Inside a toy, this wheel carries motion from a crank up to a turning picture. Datum: its own axis and the shoulder of its post; x outward.

- The post is plastic, 5.6 mm across at the shoulder and 5.35 mm at its end, 12.2 mm out. A screw head 7 mm across closes the end.
- Driver: 10 teeth, module 0.8, profile shift +0.35, 38.9 mm below, at x 7.5 to 15.1 mm, turning at 63 rpm.
- Driven gear: 68 teeth, also shifted +0.35, 62.1 mm above, at x 8.6 to 11.6 mm.
- The picture takes under 10 mN m to turn, so this wheel carries under 13 mN m.
- It should run quietly with a little grease and not wobble out of mesh.
- One per toy, 50,000 toys a year.

Two centre distances and the module fix the wheel at 87 teeth, about 70.6 mm across. What remains is to keep so large a wheel steady on a thin post.

The load is tiny: 13 mN m at 34.8 mm is 0.4 N on a tooth. Wobble matters more. With 0.12 mm of play, a hub as short as the 4 mm rim would let the teeth move 0.12/4 × 35 = 1 mm sideways. I make the hub 12 mm long, which cuts that to 0.35 mm and leaves 0.2 mm of end play under the screw. The bore tapers along with the post, so the play is the same all the way.

Acetal runs quietly on the plastic post. A solid disc would waste material, so there is a rim 1.3 mm deep under the teeth and six spokes, 2.4 × 1.8 mm, flush with the outer face. The injection gate sits where a spoke meets the hub.

CAD program (CadQuery, mm):

```python
"""Idler gear, about its own axis; the shoulder of its post is at x = 22.9 here, not at 0."""

import math
import cadquery as cq

DRAFT = 0.6  # ribs, bosses and bores
SHIFT = 0.35
PICTURE_MODULE = 0.8
IDLER = 87
IDLER_X, IDLER_HUB_X, IDLER_PIN_D, IDLER_SPOKES = (31, 35), 23, 5.6, 6


def cos(degrees):
    return math.cos(math.radians(degrees))


def sin(degrees):
    return math.sin(math.radians(degrees))


def tan(degrees):
    return math.tan(math.radians(degrees))


def polar(r, degrees):
    return r * cos(degrees), r * sin(degrees)


def gear_outline(workplane, teeth, module):
    """Involute teeth at 20 degrees; the smaller of each pair is shifted out and the larger in."""
    shift = -SHIFT
    pitch = module * teeth / 2
    base, tip, root = pitch * cos(20), pitch + module * (1 + shift), pitch - module * (1.25 - shift)

    def involute(angle):
        return math.tan(angle) - angle

    def half(r):
        return math.degrees(
            (math.pi / 2 + 2 * shift * tan(20) - 0.06) / teeth
            + involute(math.radians(20))
            - involute(math.acos(base / r))
        )

    flank = [root, (root + tip) / 2, tip]
    for k in range(teeth):
        at = 360 * k / teeth
        rise, fall = ([polar(r, at + way * half(r)) for r in flank] for way in (-1, 1))
        workplane = workplane.lineTo(*rise[0]) if k else workplane.moveTo(*rise[0])
        workplane = (
            workplane.threePointArc(rise[1], rise[2])
            .lineTo(*fall[2])
            .threePointArc(fall[1], fall[0])
        )
    return workplane.close()


def turned(*profile):
    """A profile of (x, radius) points revolved about the gear's axis."""
    return cq.Workplane("XY").polyline(profile).close().revolve(360, (0, 0), (1, 0))


west, east = IDLER_X
rim = PICTURE_MODULE * (IDLER / 2 - 1.25 - SHIFT) - 1.3

gear = gear_outline(cq.Workplane("YZ", origin=(west, 0, 0)), IDLER, PICTURE_MODULE).extrude(east - west)
gear = gear.cut(turned((east, 0), (east, rim), (west, rim + (east - west) * tan(2)), (west, 0)))

# each bar makes two opposite spokes
bar = cq.Workplane("YZ", origin=(east - 1.8, 0, 0)).rect(2 * (rim + 0.5), 2.4).extrude(1.8)
for k in range(IDLER_SPOKES // 2):
    gear = gear.union(bar.rotate((0, 0, 0), (1, 0, 0), 360 * k / IDLER_SPOKES))

length = east - IDLER_HUB_X
hub_r = (IDLER_PIN_D + 2.8) / 2
gear = gear.union(
    turned((east, 0), (east, hub_r), (IDLER_HUB_X, hub_r - length * tan(DRAFT)), (IDLER_HUB_X, 0))
)

# bore with a 45 degree lead-in at its start
bore_r, lead = (IDLER_PIN_D + 0.12) / 2, 0.3
lead_depth = lead / (1 - tan(DRAFT))
gear = gear.cut(
    turned(
        (IDLER_HUB_X, 0),
        (IDLER_HUB_X, bore_r + lead),
        (IDLER_HUB_X + lead_depth, bore_r + lead - lead_depth),
        (east, bore_r - length * tan(DRAFT)),
        (east, 0),
    )
)

result = gear
```
